- Joins the tops of two side plates in a switchgear frame, backs up a plastic terminal carrier and holds the switchboard's control wires.
- Datum: frame's middle (x), front edge (y, rearward), mounting surface (z); mm.
- Side plates: inner faces x ±157.5. Each has an ear whose front face is y 118, threaded M5 at x ±140, z 476.
- Terminal carrier: its ribs end at z 458, y 101.5–104.5, and push upward. 36 contacts at about 1.5 N each make 54 N, to be tested.
- Terminal blocks stand in front, up to y 99 and z 463.
- Up to 36 wires must be tied down behind the blocks.
- The whole frame may be 540 high.
- Sheet parts larger than a hand get no press tool of their own. Indoors; 3,000 a year.

One angle does all three jobs: its upright is screwed to the ears, and its lip lies over the carrier's ribs. It is laser-cut from 2 mm galvanised sheet and bent once, as a part 308 mm long may have no die.

The lip's underside is at z 458, right on the ribs. It begins at y 100.5, which covers them and stays 1.5 mm clear of the terminal blocks. The upright reaches z 486.

Four windows, 22 mm wide, are cut through the bend, so a cable tie can pass round the corner. They stop at y 110, behind the ribs, and leave the lip whole where it is pushed. At a window only 17 mm of upright is left to carry the bending: 54 N × 280 mm / 8 = 1.9 Nm on 2 × 17² / 6 = 96 mm³ is 20 MPa. Over each outer window a further hole leaves only 11.5 mm, but so near the screws the bending is less than half. The ribs also push 14 mm in front of the upright and twist it: even if one end took it all, 54 N × 14 mm = 0.76 Nm on 11.5 × 2² / 3 = 15 mm³ would be about 50 MPa of shear. So 2 mm is ample.

The ends stop 3.5 mm short of the side plates. Holes of 5.5 mm give the M5 screws some play. Six more holes of that size pierce the upright.

CAD program (build123d, mm):

```python
"""Cross member."""

import math
from functools import cache
from build123d import *

def spot(centre, radius, angle):
    """The point at that radius and angle from the centre."""
    return centre[0] + radius * math.cos(math.radians(angle)), centre[1] + radius * math.sin(math.radians(angle))


def heading(start, end):
    return math.degrees(math.atan2(end[1] - start[1], end[0] - start[0]))


SIDES = (1, -1)
FRAME_FRONT_Z = 458
MEMBER_Y, MEMBER_T, MEMBER_SCREW = 118, 2, (140, 476)


def rects(width, height, *centres, r=0):
    with BuildSketch() as sketch:
        with Locations(*centres):
            if r:
                RectangleRounded(width, height, r)
            else:
                Rectangle(width, height)
    return sketch.sketch


def discs(diameter, *centres):
    with BuildSketch() as sketch:
        with Locations(*centres):
            Circle(diameter / 2)
    return sketch.sketch


def outline(*corners):
    """A polygon; a corner's third number is its radius."""
    points = [c[:2] for c in corners]
    if sum(a[0] * b[1] - a[1] * b[0] for a, b in zip(points, points[1:] + points[:1])) < 0:
        points.reverse()
    with BuildSketch() as sketch:
        Polygon(*points, align=None)
        for corner in corners:
            if len(corner) > 2:
                fillet(sketch.vertices().sort_by_distance((*corner[:2], 0))[0], corner[2])
    return sketch.sketch


def bent(thickness, radius, *path):
    """The section of a sheet along its middle line, with that inside radius in each bend."""
    ways = [heading(a, b) for a, b in zip(path, path[1:])]
    edges = {1: [], -1: []}
    for point, before, after in zip(path, ways[:1] + ways, ways + ways[-1:]):
        turn = (after - before + 180) % 360 - 180
        for side in SIDES:
            corner = spot(point, thickness / 2 / math.cos(math.radians(turn / 2)), before + turn / 2 + 90 * side)
            edges[side].append((*corner, radius + thickness * (turn * side < 0)) if abs(turn) > 0.01 else corner)
    return outline(*edges[1], *edges[-1][::-1])


def prism(axis, start, end, *sketches, draft=0):
    """The sketches extruded along x (drawn in y, z), y (x, z) or z (x, y); with draft they shrink toward the end."""
    plane, sense = {"x": (Plane.YZ, 1), "y": (Plane.XZ, -1), "z": (Plane.XY, 1)}[axis]
    way, solids = (end - start) * sense, []
    for face in [face for sketch in sketches for face in sketch.faces()]:
        solid = Solid.extrude_taper(face, (0, 0, abs(way)), draft) if draft else Solid.extrude(face, (0, 0, way))
        solids.append(solid if solid.center().Z * way > 0 else solid.mirror(Plane.XY))
    return [plane.offset(sense * start).location * solid for solid in solids]


def pad(axis, start, end, *sketches, draft=0):
    add(prism(axis, start, end, *sketches, draft=draft))


def cut(axis, start, end, *sketches, draft=0):
    add(prism(axis, start, end, *sketches, draft=draft), mode=Mode.SUBTRACT)


@cache
def make_cross_member():
    web, lip = MEMBER_Y - MEMBER_T / 2, FRAME_FRONT_Z + MEMBER_T / 2
    with BuildPart() as member:
        pad("x", -154, 154, bent(MEMBER_T, MEMBER_T, (100.5, lip), (web, lip), (web, 486)))
        cut("y", 110, MEMBER_Y, rects(22, 22, *[((k - 1.5) * 71, FRAME_FRONT_Z) for k in range(4)], r=1))  # through the bend, for cable ties
        cut("y", 112, MEMBER_Y, discs(5.5, *[(s * x, z) for s in SIDES for x, z in (MEMBER_SCREW, (116, 475.5), (87, 479), (11.5, 478.5))]))
    return member.part


result = make_cross_member()
```
